This is the lower length of the column that carries a swinging sack-lifting arm. It stands on a flange with a 160 mm bore and carries, 1,212 mm higher, a roller track of 180 mm outside diameter whose 164 mm spigot enters it by 12 mm. Both ends are welded from outside only, fatigue class 71. The arm bends it with 4.2 kN m, and a half turn reverses that, 2.5 million times in its life. A 10 mm air hose enters through an M16 × 1.5 gland 765 mm above the flange. Two hose clips on the same side, each held by one M4 screw, sit at 235 and 585 mm. Once the column is bolted down, its inside can be reached only through a 90 mm hand hole 1,385 mm above the flange. The yearly need is 150.

The bending moment is the same over the whole length, so a plain pipe of constant section fits the load. The outside diameter follows the track: 180 mm.

The wall comes from fatigue. With 6 mm the section modulus is 138,000 mm³, the stress 30 MPa and the reversing range 61 MPa; class 71 allows about 66 MPa at 2.5 million cycles. A 5 mm wall would reach 72 MPa and fail. S355 is a common pipe grade and welds well.

The 168 mm bore clears the track's 164 mm spigot, which backs the weld, even when the pipe is a little out of round. Class 71 needs the whole wall fused: square ends 6 mm thick, butted tight and welded from outside only, keep an unfused root, and that is class 36, about 33 MPa against the range of 61 MPa. So the pipe is sawn to 1,208 mm, which leaves a 2 mm root gap at each end, and both ends are bevelled by 45° from outside down to a 1 mm root face. Each finished weld must also be tested ultrasonically for a fused root, because a weld made from one side and left untested counts as class 36 too. The three holes are drilled 233, 583 and 763 mm from the pipe's lower end, 2 mm less than their heights above the flange; the spigot enters by 10 mm instead of 12 mm, which still backs the weld. The gland and both clips screw into threads tapped in the wall, because no nut could be held behind them once the column stands. All three holes lie on one line, so the pipe is drilled in a single setting.

The part in CadQuery (millimetres):

```python
"""Column pipe."""

import cadquery as cq

M4_D = 4
M16_FINE_D = 16
RAIL_H = 50
RAIL_Z = 170
FRAME_TOP = RAIL_Z + RAIL_H / 2
COLUMN_CLIPS_Z = (450, 800)
COLUMN_D = 180
COLUMN_WALL = 6
ROOT_FACE, ROOT_GAP = 1, 2  # for welds from outside that fuse the whole wall
FLANGE_T = 20
COLUMN_FOOT = FRAME_TOP + FLANGE_T
TRACK_Z = 1467
TRACK_H = 80
PIPE_L = TRACK_Z - TRACK_H / 2 - COLUMN_FOOT - 2 * ROOT_GAP
INLET_GLAND_Z = 980

pipe = (
    cq.Workplane("XY", origin=(0, 0, ROOT_GAP))  # the flange's top lies on z = 0
    .circle(COLUMN_D / 2)
    .circle(COLUMN_D / 2 - COLUMN_WALL)
    .extrude(PIPE_L)
    .edges("%CIRCLE")
    .edges(cq.selectors.RadiusNthSelector(-1))
    .chamfer(COLUMN_WALL - ROOT_FACE)  # weld bevels at both ends
)

side = cq.Workplane("YZ", origin=(COLUMN_D / 2, 0, 0))
pipe = (
    pipe.copyWorkplane(side)
    .pushPoints([(0, INLET_GLAND_Z - COLUMN_FOOT)])
    .hole(M16_FINE_D, 2 * COLUMN_WALL)
    .copyWorkplane(side)
    .pushPoints([(0, z - COLUMN_FOOT) for z in COLUMN_CLIPS_Z])
    .hole(M4_D, 2 * COLUMN_WALL)
)

result = pipe
```
